The motor controller's power transistors have to shed their heat through the circuit board into a flat aluminium heat sink below. Fill the gap between board and sink there.

Coordinates count from the board's middle. The transistors occupy a field from 3 to 33 across and from -11 to 93 along. Nylon spacers hold the board 2.5 mm above the sink; four of them, 6 mm across, stand round this field at -3 and 52 across, 15 and 67 along, each with an M3 screw. The board's underside carries battery voltage, 24 V, and solder joints. The vehicle shakes and works at -5 to 45 °C. Service may lift the board off. We need 150 a year.

The filler has to conduct heat, insulate against 24 V and follow uneven solder. A soft heat-conducting silicone sheet does all three. Paste would not bridge 2.5 mm reliably, and would make a mess at every repair.

I take 3 mm sheet. The spacers stop the board at 2.5, so the pad is squeezed by 0.5 mm, a sixth of its thickness. That keeps it in contact on both faces without bending the board much, because the four screws stand close round it.

The pad is 30 × 104, just the transistors' field, and stays 3 mm clear of the nearest spacers. It is a plain rectangle with 3 mm corners, cut from sheet, and it sticks to the sink when the board comes off.

The part in FreeCAD (millimetres):

```python
"""Gap pad. Carries the heat from under the power transistors into the sink, to which it sticks; the board squeezes it by a sixth."""

import FreeCAD as App
import Part
from FreeCAD import Vector

GAP_PAD = 3
GAP_PAD_AREA = (3, -11, 33, 93)

x0, y0, x1, y1 = GAP_PAD_AREA
radius = 3
thick = GAP_PAD

pad = Part.makeBox(x1 - x0, y1 - y0, thick, Vector(x0, y0, 0))
corners = [e for e in pad.Edges if abs(e.CenterOfMass.z - thick / 2) < 1e-6]

result = pad.makeFillet(radius, corners)
Part.show(result)
```
